This frame holds the servo, pinion and sliding rack of a robot's parking foot. Datum: deck top, rear edge, centreline.
- Pinion axis: x 59.6, z 138; 22 mm outside. Inner bearing 22.225 mm, near y = 124.
- Rack: 12 mm square, centred on y = 146, leaning 18° forward. Its back is 21 mm ahead of the pinion's axis. Side grooves, 4 x 2 mm and 16 mm ahead, end 37 mm below the pinion when retracted; travel 75 mm. When retracted, a screw head on its back, 141 mm below the pinion, stops against the frame's underside.
- Four 8 mm guide posts start 41 mm ahead, 10.2 mm either side of the rack's middle, 12 below and 35 above the pinion; M3 screws.
- Servo: 40 x 20 mm body, square to the rack, from 10 mm behind the pinion's axis to 30 ahead; tabs at y = 171.2, holes 48 x 10 mm; pinion enters with it.
- Deck holes for M4: x 19.05 and 31.75, y 127 and 165.1. A third pair, at x 6.35, is half covered by the rear wall and takes no screws.
- Rear wall: x 0–5, y 127–204.5, z 0–120.
- Keep out: x 33–119, y 161.6–177.6, z 15–63.
- Load: 60 N straight up on the rack's foot, 210 N along the rack at servo stall.
- Two a year.

Bearing, servo, rack and stops must stay in line with each other, so one print holds them all. A 6.35 mm inner plate carries the bearing, a 6.35 mm front wall carries the guide posts on M3 inserts, and a 7.2 mm outer wall takes the servo's screws. A 23 mm opening in that wall lets the 22 mm pinion go in with its servo.

Behind the rack a solid pad, 0.3 mm clear, takes the pinion's thrust. A yoke below the pinion, 0.25 mm clear on each side, takes sideways pushes off the posts. At the brief's 10.2 mm the posts would stand 10.2 - 4 - 6 = 0.2 mm off the rack and be touched first, and the lower two would also cut 0.05 mm into the pad. So the insert holes of all four posts lie 11 mm from the rack's middle, which leaves 1 mm to the rack and 0.75 mm to the pad. The rack needs that room: a sideways push on the foot tips it between the frame's guides at the deck and the yoke's top, 122 mm higher along the rack, both 0.25 mm clear, so at the upper posts, 175 mm up, it moves 0.5 x 175 / 122 - 0.25 = 0.47 mm. Only this frame holds the posts, so no other part changes; the lead engineer is asked to put the 11 mm into the brief. Near the deck two 3.5 mm tongues ride in the rack's grooves. Their upper ends meet the grooves' ends after 75 mm and stop the stroke.

The outer side is cut away for the keep-out space. A 3.5 mm foot with filleted roots bolts to the deck. PETG is printed on the inner side, so the rack's thrust runs along the layers, and the bearing seat is reamed.

CAD program (build123d, mm):

```python
"""Lift frame."""

from math import asin, atan2, cos, degrees, hypot, pi, radians, sin
from build123d import *

LEFT = (0, 1, 0)
RIGHT = (0, -1, 0)
UP = (0, 0, 1)
SIDES = {1: "left", -1: "right"}


def polar(centre, radius, angle):
    return centre[0] + radius * cos(radians(angle)), centre[1] + radius * sin(radians(angle))


def bearing_of(a, b):
    return degrees(atan2(b[1] - a[1], b[0] - a[0]))


GRID = 12.7
PLATE = 6.35  # quarter-inch plate, and prints of that thickness
CLEAR = {3: 3.4, 4: 4.5, 5: 5.5}  # ISO 273, medium
SINK_D = 8.5
INSERT_L = {3: 6, 4: 8}  # heat-set inserts, in holes of d + 1
PILOT = {2.9: 2.3, 4.2: 3.3}  # thread-forming screws in plastic
SERVO_GRIP = 7.2  # walls that take a servo's screws
SEAT_PRINT = 22.2
MODULE = 1
SERVO_X = (-10, 30)
SERVO_HOLES = [(x, y) for x in (-14, 34) for y in (-5, 5)]
DECK_Z = 110  # top of the deck
OPENING_Y = 9.5 * GRID
INNER_ROW = 10 * GRID
LARGE_ROWS = (11 * GRID, 13 * GRID, 15 * GRID)
COLUMNS = [GRID * (k + 0.5) for k in range(34)]
REAR_WALL_T = 5
PINION = (59.6, 248)
PINION_TEETH = 20
LIFT_TILT = 18
RACK = 12
RACK_Y = 146
RACK_PITCH_S = MODULE * PINION_TEETH / 2
RACK_BACK = RACK_PITCH_S - MODULE + RACK
GROOVE_S, GROOVE_W, GROOVE_DEEP = 16, 4, 2
TONGUE_T = (-136, -112)
YOKE_T = (-42, -18)
LIFT_Y, LIFT_FRONT, LIFT_TOP, LIFT_FOOT = (OPENING_Y, 171.2), 41, 43, 3.5
GUIDE_POSTS = (-12, 35)
GUIDE_POST_D = 8
GUIDE_POST_Y = (RACK + GUIDE_POST_D) / 2 + 1  # far enough off the rack for the yoke to be touched first
LIFT_HOLES = [(x, y) for x in COLUMNS[:3] for y in (INNER_ROW, LARGE_ROWS[1])]
BASE = (Align.CENTER, Align.CENTER, Align.MIN)
CUT = Mode.SUBTRACT


def wrap(*circles):
    """The face inside a string laid anticlockwise round circles (x, y, r); it leaves those with r < 0 outside."""
    runs = []
    for (x0, y0, r0), (x1, y1, r1) in zip(circles, circles[1:] + circles[:1]):
        heading = atan2(y1 - y0, x1 - x0) + asin((r0 - r1) / hypot(x1 - x0, y1 - y0))
        runs.append((heading, (x0 + r0 * sin(heading), y0 - r0 * cos(heading)), (x1 + r1 * sin(heading), y1 - r1 * cos(heading))))
    edges = []
    for (x, y, r), (come, _, start), (go, end, far) in zip(circles, runs[-1:] + runs[:-1], runs):
        if r:
            middle = come + ((go - come) % (2 * pi) if r > 0 else -((come - go) % (2 * pi))) / 2
            edges.append(Edge.make_three_point_arc(start, (x + r * sin(middle), y - r * cos(middle)), end))
        edges.append(Edge.make_line(end, far))
    return Face(Wire(edges))


def rounded(*corners):
    """The face of an anticlockwise polygon of corners (x, y) or (x, y, radius)."""
    circles = []
    for before, (x, y, *radius), after in zip(corners[-1:] + corners[:-1], corners, corners[1:] + corners[:1]):
        come, go = bearing_of(before, (x, y)), bearing_of((x, y), after)
        turn = (go - come + 180) % 360 - 180
        r = sum(radius) * (1 if turn > 0 else -1)
        circles.append((*polar((x, y), r / cos(radians(turn / 2)), come + turn / 2 + 90), r))
    return wrap(*circles)


def side_plane(y=0):
    """A sketch plane at y, in which the sketch's x and y are the robot's x and z."""
    return Plane.XZ.offset(-y)


def across(points, y):
    """Points (x, z) of a side view, at y."""
    return [(x, y, z) for x, z in points]


def level(points, z):
    return [(x, y, z) for x, y in points]


def block(xs, ys, zs, mode=Mode.ADD):
    with Locations((sum(xs) / 2, sum(ys) / 2, sum(zs) / 2)):
        Box(*(abs(b - a) for a, b in (xs, ys, zs)), mode=mode)


def bosses(points, way, d, length, mode=Mode.ADD):
    with Locations(*[Plane(point, z_dir=way) for point in points]):
        Cylinder(d / 2, length, align=BASE, mode=mode)


def holes(points, way, d, depth):
    bosses(points, way, d, depth, CUT)


def insert_holes(points, way, size, depth=None):
    holes(points, way, size + 1, depth or INSERT_L[size] + 3)


def tilted(centre, angle, u, v):
    """A point of a side view, in axes through centre whose u dips forward by angle."""
    return polar(polar(centre, u, -angle), v, 90 - angle)


def on_lift(s, t):
    return tilted(PINION, LIFT_TILT, s, t)


(inner, outer), front = LIFT_Y, LIFT_FRONT + PLATE
at_height = lambda s, z: on_lift(s, (z - on_lift(s, 0)[1]) / cos(radians(LIFT_TILT)))
rack_sides, low_edge, along = (RACK_Y - RACK / 2 - 0.25, RACK_Y + RACK / 2 + 0.25), 160.5, (*polar((0, 0), 1, -LIFT_TILT),)
forward, sole, blend = (along[0], 0, along[1]), DECK_Z + LIFT_FOOT, 5
with BuildPart() as frame:
    with BuildSketch(Plane.XY.offset(DECK_Z)):
        add(rounded((0.3, inner, 3), (62, inner), (62, low_edge), (38.3, low_edge), (38.3, outer, 3), (REAR_WALL_T + 0.3, outer), (REAR_WALL_T + 0.3, INNER_ROW - 0.3), (0.3, INNER_ROW - 0.3)))
    extrude(amount=LIFT_FOOT)
    with BuildSketch(side_plane(inner)):
        add(rounded((38.3, DECK_Z), at_height(front, DECK_Z), (*on_lift(front, LIFT_TOP), 3), (*on_lift(-12, LIFT_TOP), 8), (38.3, 252)))
        add(rounded((47, 150, 4), (62, 150, 4), (84, 222, 4), (47, 222, 4)), mode=CUT)
    extrude(amount=PLATE, dir=LEFT)
    with BuildSketch(side_plane(inner)):
        add(rounded(at_height(LIFT_FRONT, DECK_Z), at_height(front, DECK_Z), (*on_lift(front, LIFT_TOP), 3), on_lift(LIFT_FRONT, LIFT_TOP)))
    extrude(amount=outer - inner, dir=LEFT)
    with BuildSketch(side_plane(outer)):
        add(rounded(at_height(LIFT_FRONT + 1, 188), on_lift(LIFT_FRONT + 1, LIFT_TOP), (*on_lift(-7, LIFT_TOP), 8), on_lift(-7, 10.3), on_lift(SERVO_X[1] + 0.3, 10.3),
                    on_lift(SERVO_X[1] + 0.3, -10.3), on_lift(SERVO_X[0] - 0.3, -10.3), on_lift(SERVO_X[0] - 0.3, 9), (*on_lift(-19, 9), 3), on_lift(-19, -14)))
    extrude(amount=SERVO_GRIP)
    with BuildSketch(Plane.YZ.offset(40)):
        add(rounded((low_edge, DECK_Z - 1), (outer + 1, DECK_Z - 1), (outer + 1, 188), (low_edge, 176)))  # clears the frame out of the keep-out space
    extrude(amount=60, mode=CUT)
    for y in (rack_sides[0] - PLATE, rack_sides[1]):
        with BuildSketch(side_plane(y)):
            add(rounded((REAR_WALL_T + 0.3, DECK_Z), (50, DECK_Z), (50, 140), (27, 140), (19.5, 133, 6), (REAR_WALL_T + 0.3, DECK_Z + LIFT_FOOT)))
        extrude(amount=PLATE, dir=LEFT)
    block((0, 37), rack_sides, (DECK_Z, DECK_Z + LIFT_FOOT), CUT)
    with BuildSketch(side_plane(rack_sides[0])):
        add(rounded(at_height(RACK_BACK + 0.3, DECK_Z), at_height(front, DECK_Z), at_height(front, 138), at_height(RACK_BACK + 0.3, 138)))
        add(rounded(on_lift(RACK_BACK + 0.3, YOKE_T[0]), on_lift(LIFT_FRONT + 1, YOKE_T[0]), on_lift(LIFT_FRONT + 1, 16), on_lift(RACK_BACK + 0.3, 16)))
    extrude(amount=rack_sides[1] - rack_sides[0], dir=LEFT)
    for y, way in zip(rack_sides, (RIGHT, LEFT)):  # a yoke takes a sideways push on the rack off the guide posts
        with BuildSketch(side_plane(y)):
            add(rounded(on_lift(15, YOKE_T[0]), on_lift(LIFT_FRONT + 1, YOKE_T[0]), on_lift(LIFT_FRONT + 1, YOKE_T[1]), on_lift(15, YOKE_T[1])))
        extrude(amount=5, dir=way)
    with BuildSketch(side_plane(rack_sides[0])):
        add(rounded((0, DECK_Z - 1), at_height(RACK_BACK + 0.3, DECK_Z - 1), at_height(RACK_BACK + 0.3, 120), (0, 120)))
    extrude(amount=rack_sides[1] - rack_sides[0], dir=LEFT, mode=CUT)
    for y, way in zip(rack_sides, (LEFT, RIGHT)):
        with BuildSketch(side_plane(y)):
            add(wrap(*[(*on_lift(GROOVE_S, t), GROOVE_W / 2 - 0.25) for t in (TONGUE_T[0], TONGUE_T[1] - GROOVE_W / 2 + 0.25)]))
        extrude(amount=GROOVE_DEEP, dir=way)
    holes(across([PINION], inner), LEFT, SEAT_PRINT, PLATE)
    holes(across([PINION], outer), RIGHT, MODULE * (PINION_TEETH + 3), SERVO_GRIP)  # the pinion goes in on its servo
    holes(across([on_lift(*p) for p in SERVO_HOLES], outer), RIGHT, PILOT[2.9], SERVO_GRIP)
    insert_holes([p for side in SIDES for p in across([on_lift(LIFT_FRONT, t) for t in GUIDE_POSTS], RACK_Y + side * GUIDE_POST_Y)], forward, 3, PLATE)
    for y, way in ((rack_sides[0] - PLATE, -1), (rack_sides[1] + PLATE, 1)):
        with BuildSketch(Plane.YZ.offset(38.3)):
            with Locations((y + way * blend / 2, sole + blend / 2)):
                Rectangle(blend, blend)
            with Locations((y + way * blend, sole + blend)):
                Circle(blend, mode=CUT)
        extrude(amount=-28.5)
    holes(level(LIFT_HOLES, DECK_Z), UP, CLEAR[4], LIFT_FOOT)
    holes(level(LIFT_HOLES, sole), UP, SINK_D, blend)

result = frame.part
```
